Turn one of our chairs over and you see the underside of its seat, which needs a neat closing piece. The seat is round; measure from its centre, x to the right and y to the rear.

The cover's raw edge ends at a radius of 185 mm, and a ring of staples holds it at 194 mm. Both must be hidden. From 201 mm outward the underside curves up to the rim. Inside that it is flat plywood, with the cover let in flush.

Six M6 screws pass through at (±132.2, −109.1), (±142.8, 103.7) and (±53, 166), each up to 1 mm off. The steel frame is clamped against this surface, so the piece must be thin. The cushion breathes out through four holes in the board, 70 mm from the centre, and these must not be sealed. It carries no load. 800 a year.

Air must pass and nothing has to be carried, so a black nonwoven 0.5 mm thick is enough. It doesn't fray, so its edge needs no hem. It also adds almost nothing between the seat and the frame.

The disc is 398 mm across. Its edge lies at a radius of 199 mm, 5 mm outside the ring of staples and 2 mm inside the line where the underside starts to curve. It therefore hides the staples and still lies flat.

It is stapled on at a radius of 189 mm, through the turned-under cover and into the plywood.

Six holes let the M6 screws through, and they must be wide enough that no thread catches the cloth and winds it up. Holes of 8 mm would be too small: they leave 1 mm all round, a screw that is 1 mm off uses that up, and nothing is left for a disc stapled on slightly off centre. So they are 12 mm, which gives 3 mm all round and leaves 2 mm for the stapling; the frame's tabs, 30 mm wide, still cover them. There are no holes over the air vents, because the material itself lets the air out. Disc and holes are cut in one stroke with a steel-rule die.

The part in CadQuery (millimetres):

```python
"""Dust cloth."""

from math import cos, radians, sin
import cadquery as cq

CROSS_Y = -8  # the crossing lies ahead of the seat's centre
ARM_ANGLE = 45
UPRIGHT_X = 75
SCREW_HOLE = 12  # clears an M6 screw that is 1 mm off, in a disc stapled on 2 mm off
TAB_REACH = 22  # from the tube's axis to the tab's screw
FRONT_TAB_AT, REAR_TAB_AT, UPRIGHT_TAB_Y = 165, 180, 174  # from the crossing
DUST_D, DUST_T = 398, 0.5
CORNERS = [(1, -1), (-1, 1), (-1, -1), (1, 1)]  # the bow's two legs, the front leg, the rear leg


def arm(side, end):
    """The direction of a leg's level arm; side 1 is right, end 1 is rear."""
    return cq.Vector(side * cos(radians(ARM_ANGLE)), end * sin(radians(ARM_ANGLE)), 0)


def fixing(on_axis, outward):
    """The screw of a tab that stands out from a tube's flank"""
    place = cq.Vector(0, CROSS_Y, 0) + on_axis + outward * TAB_REACH
    return place.x, place.y


FIXINGS = [*[fixing(arm(side, end) * (REAR_TAB_AT if end > 0 else FRONT_TAB_AT), arm(side, -end))
             for side, end in CORNERS],
           *[fixing(cq.Vector(side * UPRIGHT_X, UPRIGHT_TAB_Y, 0), cq.Vector(-side, 0, 0)) for side in (-1, 1)]]

result = (
    cq.Workplane("XY")
    .circle(DUST_D / 2)
    .pushPoints(FIXINGS)
    .circle(SCREW_HOLE / 2)
    .extrude(DUST_T)
)
```
